This piece fills the left wing half (seen from the front) of a test aircraft between two ribs and supports a thin skin. x runs out from the root, y forward from the trailing edge, z up from the chord line.

- Rib faces: x = 3 and 175 mm.
- Chord: 376 mm at x = 0, 190 at 524, trailing edge straight. Filler takes the last 13.5%. Heights per mille, at 0/1/4/9/16/25/36/49/64/81/100% from the nose: upper 0/27/57/88/115/131/135/125/103/65/0, lower 0/-15/-16/-8/4/17/32/46/54/43/0.
- Two 12 mm tubes run right through, at y 267, z 25 and y 159, z 29.
- At the root a 24 mm collar round the front tube reaches x = 15, and a 24 mm flange at y 227, z 34 reaches x = 6.
- An upright 18 mm cylinder stands at x 162.5, y 267, from z 8 to 33.

The half lifts 65 N. Keep it light. Two a year.

Skin and tubes carry the lift, so the core only has to hold the shape and spread the glue: rigid foam, routed from both sides.

Everything that is not a tube gets an opening from top to bottom, which the router reaches easily. One pocket, 80 mm long and 14 mm deep, takes both collar and flange at the root. An 18.5 mm hole takes the upright cylinder with 0.25 mm for glue all round.

The tube holes are 12.2 mm. They are 172 mm long, and a drill wanders in foam, so each is drilled halfway from either end. To save weight I cut two windows, one between the tubes and one behind them, each 130 mm along the span with 10 mm corners. They leave 9 mm of foam beside each tube hole and 14 mm at the outer rib, enough to glue to. The core ends at 86.5% of the chord, where the filler begins.

The part in CadQuery (millimetres):

```python
"""Left inner core. The finished part has outboard along -x and forward along -y, so both have the opposite sign to the brief's; z is the same."""

import math
import cadquery as cq

SPAN = 524
ROOT_CHORD, TIP_CHORD = 376, 190
UPPER = (0, 27, 57, 88, 115, 131, 135, 125, 103, 65, 0)  # per mille of the chord, at 0, 1, 4, 9 ... 100% of it
LOWER = (0, -15, -16, -8, 4, 17, 32, 46, 54, 43, 0)
RIB, INNER_RIB_X = 3, 175
CORE_END = 0.93
WEB = 14
WINDOW_R = 10
WINDOW_SHARE = (0.16, 0.72)
FRONT_ROD, REAR_ROD = (-267, 25), (-159, 29)
SOCKET_HOLE = 12.2
COLLAR_POCKET = (80, 14)
POCKET_R = 9
STOP_R = 41
STOP_ANGLE = 12.5
STOP_PIN = (FRONT_ROD[0] + STOP_R * math.cos(math.radians(STOP_ANGLE)), FRONT_ROD[1] + STOP_R * math.sin(math.radians(STOP_ANGLE)))
WING_BOLT_X = 162.5
ANCHOR_HOLE = 18.5

TAPER = (TIP_CHORD - ROOT_CHORD) / SPAN
STATIONS = [k / (len(UPPER) - 1) for k in range(1 - len(LOWER), len(UPPER))]
AEROFOIL = cq.Edge.makeSpline(
    [cq.Vector(0, u * u - 1, v / 1000) for u, v in zip(STATIONS, LOWER[:0:-1] + UPPER)],
    tangents=[cq.Vector(0, -2, 0.64), cq.Vector(0, 2, -0.84)],
    parameters=STATIONS,
    scale=False,
)


def wing_point(u, x):
    """A point of the section at x."""
    return cq.Vector(x, 0, 0) + AEROFOIL.positionAt(u, mode="parameter") * (ROOT_CHORD + TAPER * x)


def wing_curve(x, start, end):
    us = [start + (end - start) * k / 40 for k in range(41)]
    return cq.Edge.makeSpline([wing_point(u, x) for u in us], parameters=[k / 40 for k in range(41)])


def wing_section(x, end=1.0):
    upper, lower = (wing_curve(x, 0, side * end) for side in (1, -1))
    return cq.Wire.assembleEdges([upper, cq.Edge.makeLine(upper.endPoint(), lower.endPoint()), lower])


INNER_CORE = (RIB, INNER_RIB_X)


def chordwise(x, share):
    return (share - 1) * (ROOT_CHORD + TAPER * x)


def inner_windows():
    x0, x1, side = RIB + COLLAR_POCKET[1] + WEB, INNER_RIB_X - WEB, SOCKET_HOLE / 2 + WEB * 2 / 3
    between = [(x0, FRONT_ROD[0] + side), (x1, FRONT_ROD[0] + side), (x1, REAR_ROD[0] - side), (x0, REAR_ROD[0] - side)]
    behind = [(x0, REAR_ROD[0] + side), (x1, REAR_ROD[0] + side), *((x, chordwise(x, WINDOW_SHARE[1])) for x in (x1, x0))]
    return [between, behind]


def rounded(corners, radius):
    return cq.Sketch().polygon([*corners, corners[0]]).vertices().fillet(radius)


def collar_pocket():
    y = (FRONT_ROD[0] + STOP_PIN[0]) / 2
    dx, dy = COLLAR_POCKET[1], COLLAR_POCKET[0] / 2
    return rounded([(RIB - dx, y - dy), (RIB + dx, y - dy), (RIB + dx, y + dy), (RIB - dx, y + dy)], POCKET_R)


def make_right_inner_core():
    core = cq.Workplane(obj=cq.Solid.makeLoft([wing_section(x, CORE_END) for x in INNER_CORE], True))

    below = cq.Workplane("XY", origin=(0, 0, -ROOT_CHORD / 4))
    for outline in [collar_pocket(), *(rounded(window, WINDOW_R) for window in inner_windows())]:
        core = core.cut(below.placeSketch(outline).extrude(ROOT_CHORD / 2))
    core = core.cut(below.center(WING_BOLT_X, FRONT_ROD[0]).circle(ANCHOR_HOLE / 2).extrude(ROOT_CHORD / 2))

    sockets = (
        cq.Workplane("YZ", origin=(RIB, 0, 0))
        .pushPoints([FRONT_ROD, REAR_ROD])
        .circle(SOCKET_HOLE / 2)
        .extrude(INNER_RIB_X - RIB)
    )
    return core.cut(sockets)


result = make_right_inner_core().mirror("YZ")
```
